This part holds a 6006-2RS ball bearing, sealed on both sides (30 × 55 × 13 mm), in an 8 mm aluminium side plate, at the chain end of a robot's drive shaft. Measured outward from the plate's inner face, the bearing lies from -9 to +4 mm, and the chain wheel's hub is 46 mm across from 5 to 9 mm and larger beyond; the plate has a 64 mm hole and four 6.6 mm holes on a 78 mm circle, through which M6 × 16 screws come from outside. A tie bar inside the plate begins 49.5 mm from the shaft's axis, the chain's peak pull loads the bearing with 6.8 kN across the shaft, dirt and water get in, and we need 240 a year.

The bearing straddles the plate's inner face, so the housing is a flange inside the plate with a pilot through its hole.

- **Pilot:** 63.95 mm across and 8 mm long, as thick as the plate. It carries the 6.8 kN at 6,800 / (64 × 8) = 13 MPa, so the screws need not take it in shear.
- **Seat:** 54.98 mm, a light press on the outer ring, open to the inside and ended by a 4 mm lip.
- **Lip bore:** 48 mm. It backs the outer ring and lets the 46 mm hub turn inside it with 1 mm of room.
- **Flange:** 92 mm across, which clears the tie bar by 3.5 mm, and 9 mm thick. Its M6 threads take the 8 mm of screw that come through the plate, so no nuts are needed behind it.

I turn it from thick 6061 tube. Seat and pilot are cut true to the same rim, because any error between them would tilt or shift the shaft.

The model, in CadQuery:

```python
"""Bearing housing, about the shaft's axis. z points outward, and the side plate's inner face lies at z = 50."""

import cadquery as cq

BEAM_OUT = 50
PLATE_OUT = 58
HOUSING_BOLT_R = 39
SEAT_IN = 41
SEAT_OUT = 54
HOUSING_D, HOUSING_PILOT, HOUSING_SEAT, HOUSING_LIP, HOUSING_FLANGE = 92, 64, 54.98, 48, BEAM_OUT - SEAT_IN


def housing_blank(bore, d):
    return (
        cq.Workplane("XY", origin=(0, 0, SEAT_IN))
        .circle(d / 2)
        .extrude(HOUSING_FLANGE)
        .edges("%CIRCLE")
        .chamfer(0.5)
        .faces(">Z")
        .workplane()
        .circle((HOUSING_PILOT - 0.05) / 2)
        .extrude(PLATE_OUT - BEAM_OUT)
        .faces(">Z")
        .edges()
        .chamfer(0.5)
        .faces(">Z")
        .workplane()
        .hole(bore)
    )


def housing_seat(housing):
    """The seat of a 6006 bearing, against a lip."""
    return (
        housing.faces("<Z")
        .workplane()
        .hole(HOUSING_SEAT, SEAT_OUT - SEAT_IN)
        .faces("<Z")
        .edges(cq.selectors.RadiusNthSelector(0))
        .chamfer(0.5)
    )


def make_bearing_housing():
    housing = housing_seat(housing_blank(HOUSING_LIP, HOUSING_D))
    return (
        housing.faces("<Z")
        .workplane()
        .polarArray(HOUSING_BOLT_R, 45, 360, 4)
        .hole(6, HOUSING_FLANGE)
    )


result = make_bearing_housing()
```
